A conveyor pulley turns around a motor that stands still. This piece holds the motor to the frame, carries one end of the pulley and lets the motor's cables out. Lengths run from its outer end.

- Frame: a jaw 10 mm deep and 20.1 mm wide squeezes the shaft between two parallel faces, 16 mm apart, with 6 kN. It must not rock at 8 N m in either direction.
- Bearings inside the turning pulley: 6004 (20 × 42 × 12) from 18 to 30 mm, held both ways on the shaft; 6805 (25 × 37 × 7) from 68 to 75 mm, free to slide.
- Radial load: 610 N, always in the same direction.
- Motor housing: starts at 83 mm, 46 mm outside, 41.5 mm bore, three radial M3 screws 4.5 mm from its end.
- Cables: 4.5 and 3.5 mm, sealed by a rubber bung 13 mm across and 4 mm long.
- 250 a year, IP54.

All diameters share one axis, so the part is turned from C45; only the flats are milled.

The end is 20 mm in diameter with flats 16 mm apart, each √(20² - 16²) = 12 mm wide. Clamped with 6 kN, they stay seated up to 6,000 × 12/6 = 12,000 N mm, or 12 N m, above the 8 N m required. The belt's pull bends this end too, so both loads are to be tested together.

The 6004 sits between a circlip groove and the step to 25 mm. The 25 mm journal runs on to a 46 mm collar, so the second bearing can find its own place. The load stands still on the shaft, so both inner rings may have a sliding fit.

Behind the collar, a 41.46 mm spigot 9 mm long centres the housing and has three M3 threads.

The bore is 12 mm for the first 27 mm and then 10 mm, as both cables side by side need 8 mm, and 9 mm where they leave the bung, which holds them 1 mm apart. The step stops the squeezed bung.

The part in CadQuery (millimetres):

```python
"""Fixed shaft."""

import math
import cadquery as cq

BELT_W = 762
RAIL_Y = 385  # from the conveyor's middle to the outer face of either side rail
BELT_INSET = RAIL_Y - BELT_W / 2
EDGE = 0.5  # lead-in on turned edges
HUB_H = 15
HUB_FLOOR = 5
SHAFT_D = 20
SHAFT_FLATS = 16
DRUM_BEARING = (20, 42, 12)
SUPPORT_BEARING = (25, 37, 7)
SEAT_PLAY = 0.01
TUBE_SEAT_L = 49
PLUG_L = 36
PLUG_AT = BELT_INSET + TUBE_SEAT_L - PLUG_L
CAP_LEAD = 6
DRUM_BEARING_AT = PLUG_AT + CAP_LEAD
SHAFT_CLIP = (19, 1.2, 1.3)  # DIN 471 20
FLATS_L = HUB_H - HUB_FLOOR + 0.5
JOURNAL_L = DRUM_BEARING_AT + DRUM_BEARING[2] - HUB_FLOOR
CASE_D, SPIGOT_D, SPIGOT_L, SPIGOT_PLAY, COLLAR_L = 46, 41.5, 9, 0.04, 3
CASE_SCREWS = 3
SPIGOT = (SPIGOT_D - SPIGOT_PLAY, SPIGOT_L)
FIXED_SHAFT_OUTSIDE = [(SHAFT_D - SEAT_PLAY, JOURNAL_L), (SUPPORT_BEARING[0] - SEAT_PLAY, 50), (CASE_D, COLLAR_L), SPIGOT]
FIXED_SHAFT_INSIDE = [(12, 27), (10, 48), (16, 8), (28, SPIGOT_L)]


def length(rows):
    return sum(step for _, step in rows)


def contour(rows, inside=False, edge=EDGE):
    """Points (radius, z) along rows of (diameter, length), with a lead-in on each corner that stands out."""
    way, z, points = -1 if inside else 1, 0, []
    for k, (d, step) in enumerate(rows):
        for other, at, along in ((k - 1, z, 1), (k + 1, z + step, -1)):
            rise = way * (d - rows[other][0]) / 2 if 0 <= other < len(rows) else math.inf
            cut = 0 if not d or rise < 0.1 else rise if rise < 0.45 else min(edge, rise / 2, step / 4)
            points += [(d / 2 - way * cut, at), (d / 2, at + along * cut)][::along] if cut else [(d / 2, at)]
        z += step
    return [p for p, before in zip(points, [(-1, -1)] + points) if math.dist(p, before) > 1e-6]


def band(d0, d1, z, width):
    """A ring or groove between two diameters, revolved about z."""
    return (
        cq.Workplane("XZ")
        .moveTo((d0 + d1) / 4, z + width / 2)
        .rect(abs(d1 - d0) / 2, width)
        .revolve(360, (0, 0), (0, 1))
    )


SHAFT_GROOVE = (SHAFT_CLIP[0], DRUM_BEARING_AT - HUB_FLOOR - SHAFT_CLIP[2], SHAFT_CLIP[2])

shaft = (
    cq.Workplane("XZ")
    .polyline(contour(FIXED_SHAFT_OUTSIDE) + contour(FIXED_SHAFT_INSIDE, True)[::-1])
    .close()
    .revolve(360, (0, 0), (0, 1))
    .cut(band(SHAFT_D + 1, *SHAFT_GROOVE))
)

flats = (
    cq.Workplane("XY")
    .rarray(SHAFT_FLATS + SHAFT_D, 1, 2, 1)
    .rect(SHAFT_D, 2 * SHAFT_D)
    .extrude(FLATS_L)
)
shaft = shaft.cut(flats)

screw = (
    cq.Workplane("YZ", origin=(SPIGOT[0] / 2, 0, length(FIXED_SHAFT_OUTSIDE) - SPIGOT_L / 2))
    .circle(3 / 2)
    .extrude(-9)
)
for k in range(CASE_SCREWS):
    shaft = shaft.cut(screw.rotate((0, 0, 0), (0, 0, 1), k * 360 / CASE_SCREWS))

result = shaft
```
